Design the fixed pole of an oil-filled solenoid. It also closes one end of a valve body. Datum: the body's end face, z outward.

- Body: M20 x 1, tapped 9 deep, with a 20.3 counterbore 2.1 deep for an O-ring 18 x 1.5.
- The valve spool, 12 across, rests on the pole at z = -7.5 under 28 N. Oil must still get past.
- A 5.5 push pin runs through the middle.
- A steel washer, bore 22.2, starts at z = 5.4. An O-ring 22 x 1.5 seals between it and the pole.
- A non-magnetic ring, 22 outside and 17 inside, joins on a cone from 21 across at z = 23.5 to 18 at z = 26.3.
- The armature, 16.68 across in a 0.13 foil, travels from z = 27.0 to 23.8, with a 0.3 shim on its face.

Pressure is 210 bar: 6.8 kN on the thread. The pull should stay even along the stroke. 60,000 a year.

The pole must carry flux, so it is mild steel S235, turned from hexagon bar 27 across flats. The hexagon stays as the spanner grip. It is 4.2 high, which leaves 1.2 mm to the washer and squeezes the 1.5 cord by 20%.

The nose is 7.5 long with an 18 mm neck for its O-ring. About 4.7 mm of full thread remains: 6.8 kN over half the thread cylinder, π x 19 x 4.7 / 2, is 48 N/mm².

The face is at z = 23.5, where the shim lands. Round it stands a collar 2.8 high, bored to 17 and tapered outside by the brazing cone. The armature dips 2.5 mm into it, which evens the pull.

The 6.5 hole leaves 0.5 mm round the pin for oil. A slot 3 wide and 1 deep across the nose lets oil out when the spool covers the hole.

CAD program (FreeCAD, mm):

```python
"""Pole. The armature dips into the tapered collar, which evens the pull: 45 to 75 N along the stroke, hot and at 90% voltage."""

import math

import FreeCAD as App
import Part
from FreeCAD import Vector

NOSE_D = 20
NOSE_L = 7.5
NOSE_CHAMFER = 0.7
SEAL_NECK = 18
SEAL_W = 2.1
TUBE_D, TUBE_BORE = 22, 17
FLANGE_AF, FLANGE_T = 27, 4.2
POLE_FACE, POLE_HOLE, COLLAR_L, OIL_SLOT_W, OIL_SLOT_DEPTH = 23.5, 6.5, 2.8, 3, 1
CONE_L = 2.8
CONE_LAND = 0.5
RING_AT = POLE_FACE + COLLAR_L - CONE_L


def revolved(*corners):
    """A section of (diameter, z) corners, revolved about the z axis."""
    points = [Vector(d / 2, 0, z) for d, z in corners]
    section = Part.Face(Part.makePolygon(points + points[:1]))
    return section.revolve(Vector(0, 0, 0), Vector(0, 0, 1), 360)


def threaded_nose():
    return revolved(
        (0, -NOSE_L),
        (NOSE_D - 2 * NOSE_CHAMFER, -NOSE_L),
        (NOSE_D, -NOSE_L + NOSE_CHAMFER),
        (NOSE_D, -SEAL_W),
        (SEAL_NECK, -SEAL_W),
        (SEAL_NECK, 0),
        (0, 0),
    )


def scarf(root, tip):
    """The cone on which the gap ring is brazed to pole and tube, from outside to inside."""
    return [(TUBE_D, root), (TUBE_D - 2 * CONE_LAND, root), (TUBE_BORE + 2 * CONE_LAND, tip), (TUBE_BORE, tip)]


corner_r = FLANGE_AF / 2 / math.cos(math.radians(30))
corners = [
    Vector(corner_r * math.cos(math.radians(a)), corner_r * math.sin(math.radians(a)), 0)
    for a in range(0, 360, 60)
]
flange = Part.Face(Part.makePolygon(corners + corners[:1])).extrude(Vector(0, 0, FLANGE_T))

tube_end = revolved(
    (0, FLANGE_T), (TUBE_D, FLANGE_T), *scarf(RING_AT, RING_AT + CONE_L), (TUBE_BORE, POLE_FACE), (0, POLE_FACE)
)
pole = threaded_nose().multiFuse([flange, tube_end]).removeSplitter()

hole = Part.makeCylinder(POLE_HOLE / 2, NOSE_L + POLE_FACE + 2, Vector(0, 0, -NOSE_L - 1))
pole = pole.cut(hole)

# lets oil past the resting spool
oil_slot = Part.makeBox(
    2 * NOSE_D, OIL_SLOT_W, OIL_SLOT_DEPTH + 1, Vector(-NOSE_D, -OIL_SLOT_W / 2, -NOSE_L - 1)
)
pole = pole.cut(oil_slot)

result = pole
Part.show(result)
```
